- Loose floor of a delivery robot's bin. It catches spilt drinks and goes to the kitchen for washing.
- Must hold half a litre, and carry 10 kg of goods while it lies on the bin's flat floor.
- Datum: robot's axis; the door is toward -x.
- Bin: 294 wide, back wall at x = 113, and in front a curved threshold of inside radius 182 about the axis, 64 mm high.
- It leaves through a doorway 235 wide, lifted over the threshold and kept level so that nothing runs out.
- A box 200 wide and 220 deep must stand flat in it.
- Hot water and detergent daily; 3,000 a year.

The doorway, not the bin, sets the width. At 224 mm the tray passes with 5.5 mm on each side while level. Its front follows the threshold at radius 180, and its back ends at x = 109, so it can't slide far fore and aft, and uses the depth that is there.

Polypropylene stands hot water and detergent and bends without cracking when dropped. The bin's floor carries the 10 kg, so a 2 mm wall is enough.

The rim is 16 mm high. The floor is about 600 cm² and the depth inside 14 mm, so it holds roughly 0.8 litre when level. Half a litre stands 8.5 mm deep, 5.5 mm under the rim, and a tilt of about 2 degrees brings it to the edge. When the robot brakes, some slops into the bin, where the threshold keeps it; and a large spill must be soaked up with a cloth before the tray is lifted out. The sides lean 5 degrees, which frees the tray from its mould. The corners are rounded 22 mm at the rim for easy wiping, and still leave the 200 × 220 box a flat floor. A sharp edge where the floor meets the sides would hold dirt and could start a crack, so that edge has a radius of 2 mm inside and 4 mm outside, all round, which keeps the wall even. The flat of the floor is still about 214 mm wide, so the box stands flat.

The model, in CadQuery:

```python
"""Spill tray."""

import math
import cadquery as cq


def tan(angle):
    return math.tan(math.radians(angle))


WALL = 3
BIN_R = 185
TRAY_W, TRAY_H, TRAY_T = 224, 16, 2


def tray_form(inset=0):
    outlines = []
    for z in (inset, TRAY_H):
        less = inset + (TRAY_H - z) * tan(5)
        outline = (
            cq.Sketch()
            .circle(BIN_R - WALL - 2 - less)
            .push([(109 - less - 400 / 2, 0)])
            .rect(400, TRAY_W - 2 * less, mode="i")
            .reset()
            .vertices()
            .fillet(22 - less)
            .reset()
        )
        outlines.append(outline.moved(cq.Location(cq.Vector(0, 0, z))))
    return (
        cq.Workplane("XY")
        .placeSketch(*outlines)
        .loft(ruled=True)
        .faces("<Z")
        .edges()
        .fillet(2 * TRAY_T - inset)  # round the floor: 4 outside, 2 inside
    )


result = tray_form().cut(tray_form(TRAY_T))
```
